We cast the electronics of a small deep-sea robot into soft silicone, and something has to hold them in place in the mould while we pour. Design that support; four stand along each robot, so we need 40 a year.

Datum: the middle of the mould's floor, z up. The mould is 35 mm wide, with lower corners of 7 mm radius. A pouch cell, 28 wide and 8 high with 2 mm corner radii, runs lengthwise with its underside at z = 3. Above it lies a circuit board, 26 wide and 0.8 thick, underside at z = 13. One support carries a transformer at that level instead. The same one straddles a steel disc that reaches 9.2 mm either side of the middle, with its top at z = 1.51.

The cell weighs 42 g. The support stays in the casting, which later sees 110 MPa, and the pour must get past it.

Since the support stays inside, it should shrink with the casting. A hard plastic one would leave stiff faces for the silicone to shear against at 110 MPa. I cut it from 2 mm sheet of silicone by laser, which needs no mould.

It is a closed ring that slides over the cell's end, with 1.5 mm of band at the sides and a 2 mm web between cell and board. Two horns, as high as the board is thick, keep the board from sliding sideways.

The ring's underside is at z = 1.51, level with the top of the steel disc. Two feet reach down to the floor, from 10 to 12.5 mm off the middle. There the floor starts to turn up into the mould's round corners, so the feet are cut to that curve and centre the ring. At 31 mm overall width, 2 mm stays open on each side for the pour.

The part in FreeCAD (millimetres):

```python
"""Spacer."""

import FreeCAD as App
import Part
from FreeCAD import Vector

WIDTH = 35
HEIGHT = 24
BELLY_R = 7
GAP = 2  # silicone between rigid parts
CELL = (85, 28, 8)
CELL_AT = (22, 0, 3)
CELL_EDGE_R = 2
DECK = CELL_AT[2] + CELL[2] + GAP
TARGET_T = 0.61
MAGNET_SEAT = (15.5, 0.9)  # takes the face of a 15 mm holding magnet
SPACER_T = 2
SPACER_BAND = 1.5
SPACER_FOOT = (10, 12.5)  # from and to, across the belly's round corner
BOARD_W = 26
BOARD_T = 0.8


def make_plate(width, height, low):
    """A plate of the spacer's thickness, centred on x, with its lower side at y = low."""
    return Part.makeBox(width, height, SPACER_T, Vector(-width / 2, low, 0))


def upright_edges(shape):
    return [e for e in shape.Edges if e.BoundBox.ZLength > SPACER_T / 2]


def make_spacer():
    """A ring round the cell that carries a board between two horns. Its feet centre it in the mould's round corners, and it merges with the pour.
    Drawn lying flat: y here is the mould's z, and the sheet's thickness, along z here, runs along the cell."""
    half, low = CELL[1] / 2 + SPACER_BAND, MAGNET_SEAT[1] + TARGET_T
    ring = make_plate(2 * half, DECK + BOARD_T - low, low)
    corners = [e for e in upright_edges(ring) if e.CenterOfMass.y < low + 0.1]
    ring = ring.makeFillet(CELL_EDGE_R + SPACER_BAND, corners)

    foot = make_plate(SPACER_FOOT[1] - SPACER_FOOT[0], CELL_AT[2], 0)
    feet = [foot.translated(Vector(side * sum(SPACER_FOOT) / 2, 0, 0)) for side in (-1, 1)]

    belly = make_plate(WIDTH, HEIGHT, 0)
    belly = belly.makeFillet(BELLY_R, upright_edges(belly))

    cell = make_plate(CELL[1], CELL[2], CELL_AT[2])
    cell = cell.makeFillet(CELL_EDGE_R, upright_edges(cell))

    board = make_plate(BOARD_W, BOARD_T, DECK)

    spacer = ring.multiFuse(feet).removeSplitter()
    return spacer.common(belly).cut(cell).cut(board).removeSplitter()


result = make_spacer()
Part.show(result)
```
